- Door leaf of a delivery robot's upper compartment; slides down 302 mm to open.
- Datum, door shut: x from the middle, y backward from the front skin, z from the floor.
- Cabinet outline: 420 mm wide, front corners of radius 70; the side covers begin at y 80.
- Cap above: lower edge at z 955 in front, falling to z 934 between y 22 and y 45.
- Collar below: top at z 264, to be cleared when open.
- A second door passes behind, its skin 16 mm inside this outline all round.
- Open, the leaf's top edge is the front of a sill at z 651 that goods are pulled across.
- Carriers: two 2 mm plates with front faces at y 10, holes at x ±124, z 640, 754 and 868. They reach inward to x ±112, and from z 620 to 888.
- Loads: 200 N pull when locked; goods leaning on the inside, anywhere across the compartment's width of 320 mm.
- 3000 a year.

Everything follows from the 16 mm between this skin and the door behind. The leaf is a 3 mm ABS moulding that wraps both corners and ends 2 mm short of the side covers. It reaches from z 568 to 953, so that when open it clears the collar by 2 mm and its top edge lies level with the sill. The upper corners step down with the cap's edge.

The top lip runs back to y 14. That closes the sill to a 2 mm gap and still lets the other door pass.

Six bosses 7 mm high meet the carrier plates, and cross ribs join them to spread the pull. Nine upright ribs stand 25 mm apart, as deep as the lower lip, and ramp up to the top lip. Goods that lean on the moving door slide over them instead of catching on an edge. Goods can lean as far out as x ±160. There, above the carrier plates, the top lip would overhang a bare wall by up to 11 mm and could come down on them. So four short ribs, at x ±125 and ±150, run from z 890 up. They start with a rounded end at y 12, level with the plates' flat backs, and ramp to the top lip.

The mould opens front to back, so the flanks have 1° of draft.

The part in build123d (millimetres):

```python
"""Upper door, shut. Here y counts from the cabinet's middle, so the front skin is at y = -245."""

import math
from build123d import *

WIDTH, DEPTH, HEIGHT, CORNER = 420, 490, 1000, 70
SIDE, END = WIDTH / 2, DEPTH / 2
CORNER_Y = END - CORNER
WALL = 3
RIB = 1.6
SHEET_T = 2  # the carrier plates
DRAFT = 1
SLOPE = math.tan(math.radians(DRAFT))
LOW_SLOPE = 0.01  # the least draft, on deep walls
BOTH = (1, -1)
COLLAR_Z1 = 264
DOOR_EDGE_Y, DOOR_GAP, DOOR_INSET = -165, 2, 16
UPPER_DOOR_Z = 568
CAP_SIDE_Z = 934
CAP_FRONT_Z = 955
CAP_STEP_Y = (-200, -223)
UPPER_DOOR_TOP, UPPER_TRAVEL = CAP_FRONT_Z - DOOR_GAP, COLLAR_Z1 + DOOR_GAP - UPPER_DOOR_Z
SILL_Z, SILL_RAMP = UPPER_DOOR_TOP + UPPER_TRAVEL, 30  # the open upper door's top, the lower door's top and the kerb lie level, as one sill
WEB_X1 = 174
DOOR_BOSS, DOOR_SCREW_X, DOOR_RUNNERS = 7, 124, range(-100, 101, 25)
SHORT_RUNNERS = (-150, -125, 125, 150)  # above the carrier plates
UPPER = dict(inset=0, lip=10, top=UPPER_DOOR_TOP, sill_y=DOOR_INSET - END - DOOR_GAP,
             blade_x=198, blade_z=(620, 888), rail_y=-70, shaft_y=-30, carriages=(682, 860), clamp_z=640, buffers=(0, 21), travel=UPPER_TRAVEL, turn=180, lock=(WEB_X1, -102, 870))
PILOT, BOSS_D = 2.3, 6.4  # for 2.9 tapping screws
BACK = (0, 1, 0)
HANGING = (Align.CENTER, Align.CENTER, Align.MAX)
CUT = Mode.SUBTRACT


def seat(point, out, x_dir=None):
    """A place on a face, with z pointing out of it."""
    return Plane(origin=point, x_dir=x_dir, z_dir=out).location


def door_screw_z(door):
    z0, z1 = door["blade_z"]
    return z0 + 20, (z0 + z1) / 2, z1 - 20


def door_boss_y(door):
    return -END + door["inset"] + WALL + DOOR_BOSS


def outline(corners, plane=Plane.XY):
    """A sketch through corners (u, v), or (u, v, radius) where one is rounded."""
    area = sum(a[0] * b[1] - b[0] * a[1] for a, b in zip(corners, [*corners[1:], corners[0]]))
    with BuildSketch(plane) as sketch:
        Polygon(*[c[:2] for c in (corners if area > 0 else corners[::-1])], align=None)
        for u, v, radius in [c for c in corners if len(c) > 2 and c[2] > 0]:
            fillet(sketch.vertices().sort_by_distance((u, v, 0))[0], radius)
    return sketch.sketch


def symmetric(corners):
    """The corners of a right half, and then those of its mirror image."""
    return [*corners, *[(-c[0], *c[1:]) for c in corners[::-1]]]


def at_y(y):
    return Plane.XZ.offset(-y)


def block(xs, ys, zs, mode=Mode.ADD):
    with Locations((sum(xs) / 2, sum(ys) / 2, sum(zs) / 2)):
        Box(abs(xs[1] - xs[0]), abs(ys[1] - ys[0]), abs(zs[1] - zs[0]), mode=mode)


def taper(places, d, depth, grow, mode=Mode.ADD):
    """A drafted round, d across at each place, whose radius grows by so much a mm of depth."""
    with Locations(*places):
        Cone(d / 2 + grow * depth, d / 2, depth, align=HANGING, mode=mode)


def door_plan(inset):
    """A door's plan as a tall solid, so far inside the cabinet's skin."""
    with BuildPart() as body:
        extrude(outline(symmetric([(SIDE - inset + 20 * SLOPE, 20 - CORNER_Y), (SIDE - inset - (CORNER - inset) * SLOPE, inset - END, CORNER - inset)])), HEIGHT + 50)
    return body.part


def cap_edge(below):
    """The cap's lower edge seen from the side, from the door's edge forward, lowered by so much."""
    return [(CAP_STEP_Y[0] - 0.4 * below, CAP_SIDE_Z - below), (CAP_STEP_Y[1] - 0.4 * below, CAP_FRONT_Z - below)]


def door_body(door, inset):
    """A door as a solid, so far under its skin. Its upper and lower edges close toward the front by their draft."""
    y0, y1 = -END - 5, 25 - CORNER_Y
    lean = (y1 - y0) * LOW_SLOPE
    if door is UPPER:
        low, high = cap_edge(DOOR_GAP + inset)
        step = [high] if inset else [low, high]  # only the front has a lip along the top
        z0, top = UPPER_DOOR_Z, [(y1, step[0][1] + (y1 - step[0][0]) * SLOPE), *step, (y0, high[1] - (high[0] - y0) * LOW_SLOPE)]
    else:
        z0, top = COLLAR_Z1 + DOOR_GAP, [(y1, SILL_Z - inset), (y0, SILL_Z - inset - lean)]
    with BuildPart() as body:
        add(door_plan(door["inset"] + inset))
        extrude(outline([(y0, z0 + inset + lean), (y1, z0 + inset), *top], Plane.YZ), WIDTH, both=True, mode=Mode.INTERSECT)
    return body.part


def door_back(door):
    """The room behind a door's lips. The upper lip runs straight across the corners, as part of the sill."""
    with BuildPart() as room:
        add(door_plan(door["inset"] + door["lip"]))
        block((-SIDE, SIDE), (-END, door["sill_y"]), (door["top"] - 2 * WALL, 2 * HEIGHT), CUT)
    return room.part


def runner_section(x, wall_y, tip_y):
    root = RIB / 2 + 0.1
    tip = root - (tip_y - wall_y + 1) * LOW_SLOPE
    return outline([(x - root, wall_y - 1), (x + root, wall_y - 1), (x + tip, tip_y), (x - tip, tip_y)])


door = UPPER

seats = [seat((s * DOOR_SCREW_X, door_boss_y(door), z), BACK) for s in BOTH for z in door_screw_z(door)]
inside, lip, edge, top = -END + door["inset"] + WALL, -END + door["inset"] + door["lip"], door["sill_y"], door["top"]
with BuildPart() as runners:  # as deep as the lips, so that goods which lean on the door slide past lips and ribs
    for x in DOOR_RUNNERS:
        extrude(runner_section(x, inside, edge), HEIGHT)
    extrude(outline([(-END, 0), (lip, 0), (lip, top - SILL_RAMP), (edge, top - 2 * WALL), (edge, top), (-END, top)], Plane.YZ), SIDE, both=True, mode=Mode.INTERSECT)
    add(door_body(door, WALL / 2), mode=Mode.INTERSECT)
plate_y, short_z = door_boss_y(door) + SHEET_T, door["blade_z"][1] + 2
with BuildPart() as short_runners:  # lead goods from the carrier plates' backs to the top lip
    for x in SHORT_RUNNERS:
        extrude(runner_section(x, inside, edge), HEIGHT)
    extrude(outline([(-END, short_z), (plate_y, short_z + 0.2, 2), (edge, top - 2 * WALL), (edge, top), (-END, top)], Plane.YZ), SIDE, both=True, mode=Mode.INTERSECT)
    add(door_body(door, WALL / 2), mode=Mode.INTERSECT)
with BuildPart() as panel:
    add(door_body(door, 0))
    add([door_body(door, WALL), door_back(door)], mode=CUT)
    split(bisect_by=at_y(DOOR_EDGE_Y - DOOR_GAP))
    for z in door_screw_z(door):  # ribs from boss to boss
        extrude(outline([(inside - 1, z - RIB / 2), (inside + 5, z - RIB / 2 + 0.1), (inside + 5, z + RIB / 2 - 0.1), (inside - 1, z + RIB / 2)], Plane.YZ), DOOR_SCREW_X, both=True)
    add(runners.part)
    add(short_runners.part)
    taper(seats, BOSS_D, DOOR_BOSS + 1, SLOPE)
    taper(seats, PILOT, DOOR_BOSS + 1.1, -LOW_SLOPE, CUT)

result = panel.part
```
